- Carries both antennas at the tail of a quadcopter, and must survive tumbles with them fitted.
- Datum: deck's top face and centre line; x forward from the aircraft's centre, in mm.
- Two round posts, 5 across and 25 tall, at (-104.5, ±12.5). A roof plate closes over them later.
- Video antenna socket: axis through x = -115.5 at height 17.85, rising rearward at 38.5°. Thread 6.35 across; hexagon flange behind the panel, 8 across flats and 2.5 thick. It must not turn when the antenna is screwed on. The antenna is 155 long and weighs 12 g.
- Control antenna: a soft crosswise rod 145 long at x = -140.5, height 3.25. It can be gripped where it is 3.4 thick, at y = ±17. Its lead runs forward along the centre line.
- Sun, damp and grass. 5,000 a year.

A long antenna on a stiff bracket breaks the bracket or itself in a tumble. I mould the holder in TPU, which gives way and springs back.

Two sleeves slide over the posts. Their bores measure 5 mm at the mouths and 4.7 mm at the waist, so they start easily and then grip. The double taper also lets a core pin out at each end. The sleeves use the full 25 mm of height, which steadies the antenna's lever.

Just behind them a hood presents a face square to the socket's axis. The wall is 3 mm thick where the nut clamps, and a hexagon pocket behind it, 2.5 mm deep, stops the socket from turning. An arch under the hood lets the control antenna's lead through.

Low struts run back to two closed rings with 3.2 mm bores, stretched over the 3.4 mm rod. Most upright faces have 1° of draft, and the hood's open front leans 3° so that the mould halves close on a slope.

CAD program (CadQuery, mm):

```python
"""Tail holder. In the frame's x and y, standing on the deck."""

import math
import cadquery as cq

SIDES = (1, -1)  # left, right
CLAMP_T = 3
ARM_T = 7
DECK_T = 3
STANDOFF_L = 25
BUTTON_HEAD = 1.65  # ISO 7380 M3: the aircraft rests on these heads
Z_CLAMP = BUTTON_HEAD
Z_ARM = Z_CLAMP + CLAMP_T
Z_DECK = Z_ARM + ARM_T
Z_BAY = Z_DECK + DECK_T
TAIL_POST = (-104.5, 12.5)
TAIL_DRAFT = 1
SLEEVE_D, STRUT_H = 8.9, 6
SLEEVE_MOUTH, SLEEVE_WAIST = 5, 4.7  # the soft sleeves grip the standoffs
SMA_X, SMA_Z, SMA_RISE = -115.5, 32.5, 38.5
SMA_HOLE = 6.4
SMA_HEX = 8
SMA_WALL = 3
SMA_FLANGE = 2.5
HOOD_W, HOOD_WALL, HOOD_BACK = 15.4, 2, 3
HOOD_LIP, SHUT_OFF = 0.8, 3  # the hood's open front leans, so that the mould's halves shut on a slope there
PANEL_LOW, PANEL_HIGH = -7, 6.5  # from the socket's axis
LEAD_ARCH = 3.2  # way for the dipole's lead and its plug
DIPOLE_X = -140.5
EYE_D, EYE_BORE, EYE_Y, EYE_L = 6.5, 3.2, 17, 5.5  # closed rings, stretched over the dipole
OUTER_STRUT = [(-139, 17.2, 0), (-128, 14.6, 30), (-107, 11.8, 0), (-107, 14.3, 0), (-128, 16.6, 30), (-139, 19.4, 0)]
INNER_STRUT = [(-139, 14.4, 0), (-126, 11, 14), (-119.6, 3.5, 0), (-117.4, 6.4, 0), (-125, 12.8, 14), (-139, 16.4, 0)]
HOOD_WEB = [(-113.5, 6.2, 0), (-107.5, 6.2, 0), (-104.5, 9.2, 0), (-107.5, 13, 0), (-111.5, 8.6, 0)]
WEB_H = 17.5


def outline(corners):
    """A face from corners (x, y, radius)."""
    face = cq.Face.makeFromWires(cq.Wire.makePolygon([cq.Vector(x, y, 0) for x, y, _ in corners], close=True))
    for x, y, r in corners:
        if r:
            corner = min(face.Vertices(), key=lambda v: (v.Center() - cq.Vector(x, y, 0)).Length)
            face = face.fillet2D(r, [corner])
    return face


def pair(corners, height):
    """A drafted block from an outline, on the left and on the right."""
    block = cq.Solid.extrudeLinear(outline(corners), cq.Vector(0, 0, height), TAIL_DRAFT)
    return cq.Workplane(obj=block).mirror("XZ", union=True)


def tail_panel(depth=0):
    """The slanted face that carries the SMA socket, or a plane so deep behind it; its x points up the slope."""
    rise = math.radians(SMA_RISE)
    across, up = math.cos(rise), math.sin(rise)
    origin = (SMA_X + depth * across, 0, SMA_Z - Z_BAY - depth * up)
    return cq.Plane(origin, (up, 0, across), (-across, 0, up))


def hood_front():
    """The plane of the hood's open front; it faces the bay."""
    top = tail_panel(SMA_WALL + SMA_FLANGE).toWorldCoords((PANEL_HIGH, 0, 0))
    lean = math.radians(SHUT_OFF)
    return cq.Plane((top.x + HOOD_LIP, 0, 0), (0, 1, 0), (math.cos(lean), 0, math.sin(lean)))


def beyond(plane):
    """A block on the outer side of a plane, to trim with."""
    return cq.Workplane(plane).rect(100, 100).extrude(100)


def hood_block(back, front, wide, depth):
    """A drafted block between two x, under the panel's plane of that depth."""
    return (
        cq.Workplane("XY")
        .center((back + front) / 2, 0)
        .rect(front - back, wide)
        .extrude(STANDOFF_L, taper=TAIL_DRAFT)
        .cut(beyond(tail_panel(depth)))
    )


def hood_room():
    """The inside of the hood, open below and in front, with the arch for the dipole's lead and the socket's pocket, which runs out downward for the core."""
    back = tail_panel().toWorldCoords((PANEL_LOW, 0, 0)).x
    inside = hood_block(back + HOOD_BACK, TAIL_POST[0], HOOD_W - 2 * HOOD_WALL, SMA_WALL + SMA_FLANGE)
    arch_h = (EYE_D + LEAD_ARCH) / 2
    foot = (LEAD_ARCH + 0.4) / 2
    crown = foot - arch_h * math.tan(math.radians(2 * TAIL_DRAFT))
    arch = (
        cq.Workplane("YZ", origin=(back - 2, 0, 0))
        .polyline([(-foot, 0), (foot, 0), (crown, arch_h), (-crown, arch_h)])
        .close()
        .extrude(HOOD_BACK + 3)
        .edges("|X")
        .edges(">Z")
        .fillet(LEAD_ARCH / 2 - 0.2)
    )
    hexagon = cq.Workplane(tail_panel(SMA_WALL)).polygon(6, SMA_HEX / math.cos(math.pi / 6))
    pocket = cq.Face.makeFromWires(hexagon.val())
    runout = cq.Solid.extrudeLinear(pocket, cq.Vector(0, 0, -2 * SMA_FLANGE))
    return arch.union(inside).union(hexagon.extrude(-SMA_FLANGE)).union(cq.Workplane(obj=runout))


panel, behind = tail_panel(), tail_panel(SMA_WALL + SMA_FLANGE)
back, top = panel.toWorldCoords((PANEL_LOW, 0, 0)).x, behind.toWorldCoords((PANEL_HIGH, 0, 0))
lean = math.tan(math.radians(TAIL_DRAFT))

holder = (
    hood_block(back, TAIL_POST[0], HOOD_W, 0)
    .cut(beyond(cq.Plane(top, (0, 1, 0), panel.xDir)))
    .cut(beyond(hood_front()))
    .union(pair(HOOD_WEB, WEB_H))
    .union(pair(OUTER_STRUT, STRUT_H))
    .union(pair(INNER_STRUT, STRUT_H))
)

sleeve = (
    cq.Workplane("XZ")
    .polyline([(0, 0), (SLEEVE_D / 2, 0), (SLEEVE_D / 2 - STANDOFF_L * lean, STANDOFF_L), (0, STANDOFF_L)])
    .close()
    .revolve(360, (0, 0), (0, 1))
)
sleeve_bore = (
    cq.Workplane("XZ")
    .polyline([
        (0, 0),
        (SLEEVE_MOUTH / 2, 0),
        (SLEEVE_WAIST / 2, STANDOFF_L / 2),
        (SLEEVE_MOUTH / 2, STANDOFF_L),
        (0, STANDOFF_L),
    ])
    .close()
    .revolve(360, (0, 0), (0, 1))
)
for s in SIDES:
    post = (TAIL_POST[0], s * TAIL_POST[1], 0)
    holder = holder.union(sleeve.translate(post)).cut(sleeve_bore.translate(post))

holder = holder.cut(hood_room())
holder = holder.cut(cq.Workplane(panel).circle(SMA_HOLE / 2).extrude(-SMA_WALL))

for s in SIDES:
    eye = (
        cq.Workplane("XZ", origin=(DIPOLE_X, s * EYE_Y + EYE_L / 2, EYE_D / 2))
        .circle(EYE_D / 2)
        .extrude(EYE_L)
    )
    eye_bore = (
        cq.Workplane("XZ", origin=(DIPOLE_X, s * EYE_Y + EYE_L, EYE_D / 2))
        .circle(EYE_BORE / 2)
        .extrude(2 * EYE_L)
    )
    holder = holder.union(eye).cut(eye_bore)

result = holder
```
